We need a screw-on outlet for a heated glue syringe. It is changed with the syringe, so no glue touches the machine.

Datum: lower end of a heated bore, 14 mm across, in which the outlet sits. Height counts upward on its axis.

- Syringe: male Luer-lock to ISO 80369-7. The tip ends at +3 mm; the lock's threaded skirt, 10.4 mm outside, ends at +5.1 mm.
- The outlet opens at −13 mm, through a 0.5 mm hole.
- Syringe and outlet go in and out together from above, so everything must pass the bore.

The glue is at 120 °C, 130 °C at most, and sets if it cools on the way. Pressure is 0.6 MPa. The bore must both centre and warm the outlet. Users tighten it by hand on a cold syringe. First equipment takes 300 a year.

Heat has to cross from the bore into the glue, and several small features must be cut cleanly. Free-cutting brass C360 conducts well and turns easily.

A land 13.92 mm across and 4.5 mm long fills the 14 mm bore with 0.08 mm of play, which centres the outlet and warms it. It stops 0.6 mm short of the syringe's skirt. Above it, a 6.7 mm hub carries two lugs, 7.8 mm across, that draw the Luer taper tight. The taper is bored 8 mm deep from a 4.28 mm mouth. Pressure on that mouth pushes with only 9 N.

The lugs are flat, 1 mm thick and only 2 mm wide, with the hub left round between them, so that they screw into the syringe's lock. Lugs as wide as the hub would each span about 118° of the rim, over which the lock's thread, with its 5 mm lead, climbs 1.6 mm. That would take 2.6 mm between turns that are only 2.5 mm apart, ridge included, and the lugs would jam. At 2 mm wide, each takes up less than 1.5 mm, which leaves 1 mm for the ridge.

Below the bore, a 12 mm hexagon gives the fingers a grip. Its corners measure 13.9 mm, so it still passes. The glue runs down a 2 mm channel, and only the last 2.7 mm or so narrow to 0.5 mm, which keeps the pressure loss short. Outside, the tip tapers to 1.5 mm so that it can work close to a part.

CAD program (build123d, mm):

```python
"""Nozzle."""

from functools import cache
from build123d import *

CONE_BORE = 14
CONE_Z = -16
NOZZLE_L, NOZZLE_HEX, ORIFICE = 13, 12, 0.5
BARREL_L = 118
RIM_Z = 105
LUER_TAPER = 0.06
LUER_TIP = 3.95
LUER_MOUTH = 4.28
LUER_DEPTH = 8
LUER_HUB = 6.7
LUER_LUGS = 7.8
Z = Vector(0, 0, 1)
CUT = Mode.SUBTRACT
HANGING = (Align.CENTER, Align.CENTER, Align.MAX)


def facing(point, normal):
    return Plane(point, z_dir=normal).location


def pair(pitch):
    return (-pitch / 2, pitch / 2)


def block(x0, x1, y0, y1, z0, z1, mode=Mode.ADD):
    with Locations(((x0 + x1) / 2, (y0 + y1) / 2, (z0 + z1) / 2)):
        Box(abs(x1 - x0), abs(y1 - y0), abs(z1 - z0), mode=mode)


def holes(points, normal, d, depth, mode=CUT):
    """Holes from points on a face that looks along normal."""
    with Locations(*(facing(p, normal) for p in points)):
        Cylinder(d / 2, depth, align=HANGING, mode=mode)


def turned(*outline, mode=Mode.ADD):
    """An outline of (diameter, z) turned about z."""
    with BuildSketch(Plane.XZ) as half:
        Polygon(*((d / 2, z) for d, z in outline), align=None)
    revolve(half.sketch, Axis.Z, mode=mode)


def hexagon(across, z0, z1, mode=Mode.ADD):
    with BuildSketch(Plane.XY.offset(z0)) as flats:
        RegularPolygon(across / 2, 6, major_radius=False)
    extrude(flats.sketch, z1 - z0, mode=mode)


TIP_Z = RIM_Z - BARREL_L
HUB_TOP = TIP_Z + (LUER_MOUTH - LUER_TIP) / LUER_TAPER - CONE_Z
NOZZLE_D, NOZZLE_GUIDE, NOZZLE_HEX_L, NOZZLE_BORE, LUG_T, LUG_W = CONE_BORE - 0.08, 4.5, 4, 2, 1, 2
LUER_FLOOR = LUER_MOUTH - LUER_TAPER * LUER_DEPTH


@cache
def make_nozzle():
    """It locks onto the syringe and is changed with it, so the glue wets nothing else."""
    lug, floor = HUB_TOP - LUG_T, HUB_TOP - LUER_DEPTH
    with BuildPart() as nozzle:
        hexagon(NOZZLE_HEX, -NOZZLE_HEX_L, 0)
        turned(
            (0, -NOZZLE_L), (1.5, -NOZZLE_L), (8, -6), (8, 0), (NOZZLE_D, 0), (NOZZLE_D, NOZZLE_GUIDE),
            (LUER_HUB, NOZZLE_GUIDE), (LUER_HUB, lug), (LUER_LUGS, lug), (LUER_LUGS, HUB_TOP), (0, HUB_TOP),
        )
        for side in (-1, 1):
            block(*pair(LUER_LUGS), side * LUG_W / 2, side * LUER_LUGS, lug, HUB_TOP, CUT)  # wider lugs would jam in the lock's thread
        turned((0, lug), (LUER_HUB, lug), (LUER_HUB, HUB_TOP), (0, HUB_TOP))  # the hub stays round between the lugs
        turned((0, HUB_TOP), (LUER_MOUTH, HUB_TOP), (LUER_FLOOR, floor), (NOZZLE_BORE, floor), (NOZZLE_BORE, 3 - NOZZLE_L), (0, 2.64 - NOZZLE_L), mode=CUT)
        holes([(0, 0, -NOZZLE_L)], -Z, ORIFICE, 3)
    return nozzle.part


result = make_nozzle()
```
